- Metal parts, up to 30 kg at a time, are tipped into a steel hopper. This part covers the inside of its end wall, to deaden the noise and spare the steel.
- The wall is flat and slopes at 56°. Datum: its lower near corner; "up" is measured along the slope.
- Outline: 213 mm wide at the foot and 735 mm at the rim, 362 mm up. The near edge is straight and square to the rim. The far edge stands upright to 36 mm up, then slants out to the rim.
- The near wall meets it at 90°, the slanted far wall at 120°. Both get linings of equal thickness.
- A rubber flap 206 mm wide covers the middle of the foot, up to 56 mm. A bar of the same width clamps it from 14 to 64 mm up, and so laps the liner's lower edge.
- The liner's screws pass through 5.5 mm holes in the wall, into M5 lock nuts on its outside.
- Parts may be oily, and must not catch on any edge.
- Replaceable from inside; 20 a year.

Polypropylene sheet of 3 mm takes the knocks, stands oil and lets parts slide. It is laser cut, so an odd outline costs no tool and a worn liner is easily replaced.

The outline follows the wall, with each edge set back for what it meets. At the near wall it is 3.2 mm: that wall's own liner plus 0.2 mm. At the far wall the corner is more open, so 1.9 mm brings the two liners' upper edges together, below the rim's bevel, without a groove for small parts. At the rim the liner stops 4.5 mm short. A square upper edge would leave a groove there, 3 mm deep, in which small parts catch. That edge therefore has a bevel 10 mm long, planed down to 0.5 mm at the rim side after the laser cutting, so that parts slide over it.

A rectangular cut-out at the foot ends 0.3 mm above the rubber flap. Flap and liner then lie side by side on the steel instead of overlapping.

Five 5.5 mm holes take M5 button screws, three along the rim and two lower down, so that the wide sheet lies flat. The flap's bar holds the lower edge, and comes off first when the liner is changed. The liner lifts out on the inside, but a spanner must hold the lock nuts outside, so as drawn it can't be replaced from inside alone. Stainless M5 weld nuts on the wall's outside must take the place of the liner's five lock nuts and the bar's two, with medium threadlocker to keep the screws from working loose.

CAD program (CadQuery, mm):

```python
"""End liner. It lies with its steel side on z = 0; x runs up the slope from the wall's lower near corner, and y toward the far wall.
The hopper's corners are worked out in the axes of the whole cell, from the elevator that slopes up from the hopper's foot."""

import math
import cadquery as cq

CENTRE = 408                                    # x of the elevator's middle
SHEET, BEND = 2, 2                              # stainless sheet and its inside radius
ROUND = SHEET + BEND
NARROW = 104.5
LOW = -38
INCLINE, HEAD_Y, HEAD_Z = 60, -244, 1157        # the elevator's head shaft
SIDE_FRONT = 24
ELEVATOR = (
    cq.Location((CENTRE, HEAD_Y, HEAD_Z))
    * cq.Location((0, 0, 0), (1, 0, 0), INCLINE)
    * cq.Location((0, 0, 0), (0, 0, 1), 180)
    * cq.Location((0, 0, -LOW))
)
SIDE_X = NARROW + SHEET                         # outside of the elevator's sheets
RIM_Z = 624
RIM_Y = -1000
RIM_X = 1037
BACK_TILT = 7
THROAT = 999
LINER = 3
RIM_BEVEL = (10, 0.5)                           # its length, and the thickness that it leaves at the rim side
FAR_FOOT = 30                                   # the far wall ends this high over the throat, so that its foot is wide and all of it slopes
FLAP = (-20, 56)
CLEAR = {3: 3.4, 4: 4.5, 5: 5.5, 6: 6.6, 8: 9, 10: 11}
X, Z = cq.Vector(1, 0, 0), cq.Vector(0, 0, 1)


def tan(degrees):
    return math.tan(math.radians(degrees))


def point(frame, *p):
    return cq.Vector(*(frame * cq.Location(cq.Vector(*p))).toTuple()[0])


BACK_X, HOPPER_FACE = -SIDE_X - ROUND * (1 + math.sin(math.radians(BACK_TILT))), SIDE_FRONT + 1
THROAT_NEAR, THROAT_FAR = point(ELEVATOR, SIDE_X, THROAT, HOPPER_FACE), point(ELEVATOR, BACK_X, THROAT, HOPPER_FACE)
RIM_NEAR, RIM_FAR = cq.Vector(THROAT_NEAR.x, RIM_Y, RIM_Z), cq.Vector(RIM_X, RIM_Y, RIM_Z)


def at_rim(x, z):
    """Where the elevator's plane Z = z meets the rim's height, at the cell's x."""
    top = point(ELEVATOR, CENTRE - x, 0, z)
    return cq.Vector(x, top.y - (top.z - RIM_Z) / tan(INCLINE), RIM_Z)


RIM_BACK, RIM_ROOT = at_rim(RIM_X, HOPPER_FACE - (RIM_X - THROAT_FAR.x) * tan(BACK_TILT)), at_rim(THROAT_NEAR.x, HOPPER_FACE)
HOPPER_MIDDLE = (THROAT_FAR + RIM_NEAR + RIM_FAR + RIM_BACK) * 0.25
UP_END = (RIM_NEAR - THROAT_NEAR).normalized()
THROAT_SIDE = THROAT_NEAR + X * (2 * SIDE_X)
FOOT_END = THROAT_SIDE + UP_END * (FAR_FOOT / UP_END.z)
HOPPER = {"near": [THROAT_NEAR, RIM_NEAR, RIM_ROOT],
          "end": [THROAT_NEAR, RIM_NEAR, RIM_FAR, FOOT_END, THROAT_SIDE],
          "far": [FOOT_END, RIM_FAR, RIM_BACK]}
SCREW_SHARES = [(0.11, 0.81), (0.11, 0.38), (0.11, 0.03), (0.5, 0.43), (0.46, -0.05)]


def inward(wall):
    a, b, c = HOPPER[wall][:3]
    normal = (b - a).cross(c - a).normalized()
    return normal if normal.dot(HOPPER_MIDDLE - a) > 0 else normal * -1


def on_wall(wall, spots):
    a, b = HOPPER[wall][:2]
    plane = cq.Plane(origin=a, xDir=(b - a).normalized(), normal=inward(wall))
    local = [plane.toLocalCoords(c) for c in spots]
    return [cq.Vector(c.x, c.y, 0) for c in local]


def liner_screws(wall):
    a, b, c = HOPPER[wall][:3]
    return [a * u + b * v + c * (1 - u - v) for u, v in SCREW_SHARES]


def liner_outline(wall, edges):
    """The wall's outline with each edge set in: by a length, or, where a wall is named, until the two liners meet."""
    corners = on_wall(wall, HOPPER[wall])
    lines = []
    for a, b, edge in zip(corners, corners[1:] + corners[:1], edges):
        inset = LINER * math.tan(inward(wall).getAngle(inward(edge)) / 2) + 0.2 if edge in HOPPER else edge
        along = (b - a).normalized()
        lines.append((a + Z.cross(along) * inset, along))
    return [a + u * ((b - a).cross(v).z / u.cross(v).z) for (a, u), (b, v) in zip(lines[-1:] + lines, lines)]


RIM_GAP = 4.5

corners = [(c.x, c.y) for c in liner_outline("end", ["near", RIM_GAP, "far", SHEET + 0.2, 0])]
screws = [(c.x, c.y) for c in on_wall("end", liner_screws("end"))]
top = max(x for x, y in corners)

# room for the flap
room = cq.Workplane("XY").box(FLAP[1] + 0.3 + 9, 2 * SIDE_X, LINER, centered=False).translate((-9, 0, 0))

holes = cq.Workplane("XY").pushPoints(screws).circle(CLEAR[5] / 2).extrude(LINER)

# parts slide over the bevel on this edge
bevel = (
    cq.Workplane("XZ")
    .polyline([(top - RIM_BEVEL[0], LINER), (top, LINER), (top, RIM_BEVEL[1])])
    .close()
    .extrude(RIM_X, both=True)
)

# quiets the parts and spares the walls
result = (
    cq.Workplane("XY")
    .polyline(corners)
    .close()
    .extrude(LINER)
    .cut(room)
    .cut(holes)
    .cut(bevel)
)
```
